An arm link bolts to this rotating flange of a robot gearbox, with a 14 mm spigot and six M6 screws on a 30 mm circle at 16 kN each, and the flange passes on up to 165 N m and an 81.9 N m tilt. At depths from the link's face, 36 crossed rollers of 4 mm run round it on a 47 mm circle at 10.5 mm, inside outer rings of 48 mm bore; a 40 mm shaft seal lies from 1 to 7 mm and is slid on over the front from a fitting sleeve; and the driving cup bears on the back at 16.5 mm, centred by a 14 mm spigot. The cup is held by six M5 screws on a 22 mm circle that end 2 mm below the link's face, and by three tight 4 mm dowels on a 25 mm circle, midway between screws, 5.1 mm deep; we build 2,000 a year.

The flange is also the bearing's inner ring, which saves a fit between the two. It is 100Cr6 turned from bar. Only the raceway and the seal's track are hardened, so the threads stay tough.

A 46 mm collar, 9 mm long, carries the 90° vee. Ahead of it the seal runs on a ground 40 mm track with a 30° lead-in from 38.5 mm. Alone, that starts too wide for a 40 mm seal, which wants about 37 mm. So the lip comes on over a thin fitting sleeve that sits on the 37 mm step of the face and widens smoothly from 36 mm at its nose to 38.5 mm, and the lead-in then opens it without a cut.

The M6 and M5 holes are half a step apart. In line, their centres would be 4 mm apart and the holes would run into each other; staggered, they are 7.8 mm apart. The M6 threads are 8 mm deep and grip the link to 6 × 16,000 × 0.15 × 0.015 = 216 N m.

The M5 screws pass 8.5 mm of clear hole, so they can stretch, and then hold in 6 mm of thread. The dowel holes are 3.99 mm, finished together with the cup's.

The part in FreeCAD (millimetres):

```python
"""Output flange, built about Z. The link's face is at z = 42 and the cup bears at z = 25.5, so the brief's depths run down from z = 42."""

import math
import FreeCAD as App
import Part
from FreeCAD import Vector

EDGE = 0.3  # usual edge break
FILLET_R = 0.5  # inside corners of hardened pieces
MOUTH = 0.2  # countersink of drilled and tapped holes, a side
POINT = 140  # of the carbide drills
PITCH = {2: 0.4, 2.5: 0.45, 3: 0.5, 4: 0.7, 5: 0.8, 6: 1}  # ISO coarse threads
SPLIT_Z = 29.5  # the halves of the outer ring meet here, on ground faces with a film of flange sealant
REGISTER_H = 2
RACE_Z = SPLIT_Z + REGISTER_H  # the rollers' plane
ROLLER_PCD = 47
ROLLER_D = 4
RACE_PRELOAD = 0.003  # the vees are ground so much under the rollers, and each bearing is gauged and gets the grade of roller that keeps it so
RING_GAP = 0.5  # from the rollers' circle to each ring
RACE_RELIEF_W = 1  # run-out of the wheel at the bottom of each vee
OUTPUT_D, OUTPUT_Z = 40, 42
OUTPUT_FACE_D, OUTPUT_STEP = 37, 0.5
TRACK_LEAD_D, TRACK_LEAD_ANGLE = 38.5, 30  # the chamfer that opens the seal's lip as it comes off its fitting sleeve
OUTPUT_BACK_Z, SHOULDER_Z = 25.5, 34.5  # the two sides of the raceway's collar
OUTPUT_BORE_D = 14  # H7 register for the load
LOAD_PCD, LOAD_N, LOAD_THREAD = 30, 6, 6
LOAD_TAP_DEPTH, LOAD_DRILL_DEPTH = 8, 9.5
CUP_PCD, CUP_N, CUP_THREAD = 22, 6, 5  # half a step from the load's
CUP_HOLE_D = 5.3
CUP_CLEAR_DEPTH = 8.5
DOWEL_PCD = 25
DOWEL_N = 3
DOWEL_D = 4
DOWEL_HOLE_D = DOWEL_D - 0.01  # ground in line through cup and flange, which stay a marked pair; the m6 pins are tight in both
DOWEL_FIT_DEPTH = 4.9
DOWEL_DRILL_DEPTH = 5.4
DOWEL_DRILL_D = 3.8


def polar(pcd, angle):
    return pcd / 2 * math.cos(math.radians(angle)), pcd / 2 * math.sin(math.radians(angle))


def spaced(count, start=0):
    return [start + 360 * k / count for k in range(count)]


LOAD_HOLES, CUP_HOLES = (LOAD_PCD, spaced(LOAD_N)), (CUP_PCD, spaced(CUP_N, 180 / CUP_N))
DOWEL_HOLES = DOWEL_PCD, spaced(DOWEL_N)


def at(pattern, z, flipped=False):
    """The places of a hole pattern at height z; flipped ones look toward the cup."""
    turn = App.Rotation(Vector(1, 0, 0), 180 if flipped else 0)
    return [App.Placement(Vector(*polar(pattern[0], a), z), turn) for a in pattern[1]]


def contour(corners):
    """A closed half section with its corners broken, as the (start, middle of the arc or None, end) of each corner.
    A corner is (diameter, z), (diameter, z, "C", chamfer) or (diameter, z, "R", radius)."""
    points, nodes = [Vector(c[0] / 2, 0, c[1]) for c in corners], []
    for k, (here, corner) in enumerate(zip(points, corners)):
        kind, size = corner[2:] or ("", 0)
        back, on = (points[k - 1] - here).normalize(), (points[(k + 1) % len(points)] - here).normalize()
        leg, middle = size, None
        if kind == "R":
            half = back.getAngle(on) / 2
            leg = size / math.tan(half)
            middle = here + (back + on).normalize() * (size / math.sin(half) - size)
        nodes.append((here + back * leg, middle, here + on * leg))
    return nodes


def half_section(corners):
    """The face that a turned piece is revolved from."""
    nodes, edges = contour(corners), []
    for before, (start, middle, end) in zip([nodes[-1], *nodes], nodes):
        edges.append(Part.LineSegment(before[2], start).toShape())
        if middle:
            edges.append(Part.Arc(start, middle, end).toShape())
        elif start.distanceToPoint(end) > 1e-6:
            edges.append(Part.LineSegment(start, end).toShape())
    return Part.Face(Part.Wire(edges))


def turned(corners):
    return half_section(corners).revolve(Vector(0, 0, 0), Vector(0, 0, 1), 360)


def point_length(d):
    return d / 2 / math.tan(math.radians(POINT / 2))


def blind_hole(d, depth, drill_d, drill_depth, mouth=MOUTH):
    """The room of a tapped or fitted blind hole that goes down from z = 0, with countersink, drilled end and point."""
    top = [(d + 2 * mouth, 0), (d, -mouth)] if mouth else [(d, 0)]
    return turned([(0, 0), *top, (d, -depth), (drill_d, -depth), (drill_d, -drill_depth), (0, -drill_depth - point_length(drill_d))])


def tapped_hole(d, depth, drill_depth, mouth=MOUTH):
    return blind_hole(d, depth, d - PITCH[d], drill_depth, mouth)


def sunk_hole(d, depth):
    return turned([(0, 0), (d + 2 * MOUTH, 0), (d, -MOUTH), (d, -depth), (0, -depth)])


def drilled(body, hole, places):
    return body.cut([hole.transformed(place.toMatrix()) for place in places])


RACE_DEPTH = (ROLLER_D - RACE_PRELOAD) / math.sqrt(2)  # from the rollers' circle to the point of each vee
RACE_SPAN = RACE_DEPTH - RING_GAP  # half the width of a vee at the ring's face
RACE_FOOT = RACE_DEPTH - RACE_RELIEF_W / 2  # where its flanks run into the relief
RACE_COLLAR_D = ROLLER_PCD - 2 * RING_GAP
OUTPUT_SECTION = {
    "bore back": (OUTPUT_BORE_D, OUTPUT_BACK_Z, "C", EDGE),
    "back": (RACE_COLLAR_D, OUTPUT_BACK_Z, "C", EDGE),
    "rear race": (RACE_COLLAR_D, RACE_Z - RACE_SPAN),
    "rear foot": (ROLLER_PCD - 2 * RACE_FOOT, RACE_Z - RACE_RELIEF_W / 2),
    "rear relief": (ROLLER_PCD - 2 * RACE_DEPTH, RACE_Z - RACE_RELIEF_W / 2),
    "front relief": (ROLLER_PCD - 2 * RACE_DEPTH, RACE_Z + RACE_RELIEF_W / 2),
    "front foot": (ROLLER_PCD - 2 * RACE_FOOT, RACE_Z + RACE_RELIEF_W / 2),
    "front race": (RACE_COLLAR_D, RACE_Z + RACE_SPAN),
    "shoulder": (RACE_COLLAR_D, SHOULDER_Z, "C", EDGE),
    "track root": (OUTPUT_D, SHOULDER_Z, "R", FILLET_R),
    "track": (OUTPUT_D, OUTPUT_Z - OUTPUT_STEP - (OUTPUT_D - TRACK_LEAD_D) / 2 / math.tan(math.radians(TRACK_LEAD_ANGLE))),
    "lead-in": (TRACK_LEAD_D, OUTPUT_Z - OUTPUT_STEP),
    "step": (OUTPUT_FACE_D, OUTPUT_Z - OUTPUT_STEP),
    "face": (OUTPUT_FACE_D, OUTPUT_Z),
    "bore front": (OUTPUT_BORE_D, OUTPUT_Z, "C", EDGE),
}

tapped = tapped_hole(LOAD_THREAD, LOAD_TAP_DEPTH, LOAD_DRILL_DEPTH, mouth=0)
seat = blind_hole(DOWEL_HOLE_D, DOWEL_FIT_DEPTH, DOWEL_DRILL_D, DOWEL_DRILL_DEPTH)
flange = turned([*OUTPUT_SECTION.values()])
flange = drilled(flange, tapped, at(LOAD_HOLES, OUTPUT_Z))
flange = drilled(flange, sunk_hole(CUP_THREAD, OUTPUT_Z - OUTPUT_BACK_Z), at(CUP_HOLES, OUTPUT_Z))
# the screws stretch freely through the hard collar
flange = drilled(flange, sunk_hole(CUP_HOLE_D, CUP_CLEAR_DEPTH), at(CUP_HOLES, OUTPUT_BACK_Z, True))
flange = drilled(flange, seat, at(DOWEL_HOLES, OUTPUT_BACK_Z, True))

result = flange
Part.show(result)
```
